- Closes the belly of a small indoor robot and carries its two battery banks, so that they come out downward with their plugs in.
- Datum: belly's outer face, z 0, z up; x across from the centreline, y to the rear.
- Opening: x ±49, y -62 to 75.5, corners R2, with four side recesses 10.5 wide at y -12 and 32 that end at x ±60.25. Seats with M3 threads face down at x ±55, z 3.
- Banks: 47 x 92 x 24, 175 g each, centred at x ±25, from y -19 to 73, undersides at z 3. Foam presses on them from above. Blocks of the hull over the four recesses, with faces at x ±49 up to z 12, keep them from sliding outward.
- Plugs leave the banks' front ends; the lowest grip starts 3.8 above a bank's underside.
- Cooling air for 16 W of electronics comes in here, ahead of the banks.
- Nothing may hang below the belly, which clears the floor by 22.
- One a year.

The door is a 3 mm plate that fills the opening flush, with 0.25 mm of play all round. I print it in PETG on its outer face. Everything else stands up from the plate, so it needs no supports.

Four ears reach the threads beside the opening. Countersunk M3 screws keep the heads out of the floor clearance.

The banks must not slide when the robot stops or climbs. A 2.5 mm keel between them and a fence behind them stand 8 mm high. The front fence is only 3 mm high, because the lowest plug starts at 3.8 mm. The foam above holds the banks down, so the door needs no straps.

Ahead of the banks I cut 14 slots, 3 mm wide and 31 mm long. They give about 1,270 mm² for air, and the bars between them are 3 mm wide.

The part in FreeCAD (millimetres):

```python
"""Battery door. Here z 0 is the floor; the belly's outer face, the brief's z 0, lies at z 22."""

import FreeCAD as App
import Part
from FreeCAD import Vector

SIDES = (1, -1)  # left, right
WALL = 2
FIT = 0.25
M3_CLEAR = 3.4
M3_SINK_D = 6.72
BELLY = 22
BANK, BANK_X, BANK_Y = (47, 92, 24), 25, -19
SHELF_POST_Y = (-12, 32)
DOOR_T, DOOR_X, DOOR_Y, DOOR_SCREW_X, DOOR_EAR = 3, 49, (-62, 75.5), 55, 10  # the banks come out through the belly with their plugs in
INLETS, INLET_PITCH, INLET_W, INLET_Y = 14, 6, 3, (-57, -26)  # cooling air comes in through the door
BANK_Z = BELLY + DOOR_T
Z = Vector(0, 0, 1)

DOOR_JOINTS = [Vector(s * DOOR_SCREW_X, y, BELLY) for s in SIDES for y in SHELF_POST_Y]


def block(x, y, z):
    """A box between limits."""
    return Part.makeBox(max(x) - min(x), max(y) - min(y), max(z) - min(z), Vector(min(x), min(y), min(z)))


def slot(start, end, width):
    """A round-ended bar through the door's thickness, between the centres of its ends."""
    along = (end - start).normalize() * (width / 2)
    side = Z.cross(along)
    wire = Part.Wire([
        Part.Arc(start + side, start - along, start - side).toShape(),
        Part.LineSegment(start - side, end - side).toShape(),
        Part.Arc(end - side, end + along, end + side).toShape(),
        Part.LineSegment(end + side, start + side).toShape(),
    ])
    return Part.Face(wire).extrude(Z * DOOR_T)


def countersinks(places, depth):
    """Screw holes that go up from their heads."""
    holes = []
    for place in places:
        hole = Part.makeCylinder(M3_CLEAR / 2, depth, place)
        sink = Part.makeCone(M3_SINK_D / 2, M3_CLEAR / 2, (M3_SINK_D - M3_CLEAR) / 2, place)
        holes.append(hole.fuse(sink))
    return holes


def door_plate(play):
    plate = block((play - DOOR_X, DOOR_X - play), (DOOR_Y[0] + play, DOOR_Y[1] - play), (BELLY, BANK_Z))
    corners = [e for e in plate.Edges if abs(e.CenterOfMass.z - (BELLY + BANK_Z) / 2) < 0.01]
    plate = plate.makeFillet(2 - play, corners)
    ears = [
        slot(Vector(-DOOR_SCREW_X, y, BELLY), Vector(DOOR_SCREW_X, y, BELLY), DOOR_EAR + 2 * (FIT - play))
        for y in SHELF_POST_Y
    ]
    return plate.multiFuse(ears).removeSplitter()


keel, half = BANK_X - BANK[0] / 2 - FIT, DOOR_X - FIT - 3
front, rear = BANK_Y - FIT, BANK_Y + BANK[1] + FIT
door = door_plate(FIT).multiFuse([
    block((-half, half), (front - WALL, front), (BANK_Z, BANK_Z + 3)),  # low, under the plugs
    block((-half, half), (rear, rear + WALL), (BANK_Z, BANK_Z + 8)),
    block((-keel, keel), (front, rear), (BANK_Z, BANK_Z + 8)),
]).removeSplitter()
door = door.cut(countersinks(DOOR_JOINTS, DOOR_T + 1))

inlets = []
for i in range(INLETS):
    x = (i - (INLETS - 1) / 2) * INLET_PITCH
    start = Vector(x, INLET_Y[0] + INLET_W / 2, BELLY)
    end = Vector(x, INLET_Y[1] - INLET_W / 2, BELLY)
    inlets.append(slot(start, end, INLET_W))
door = door.cut(inlets)

result = door.removeSplitter()
Part.show(result)
```
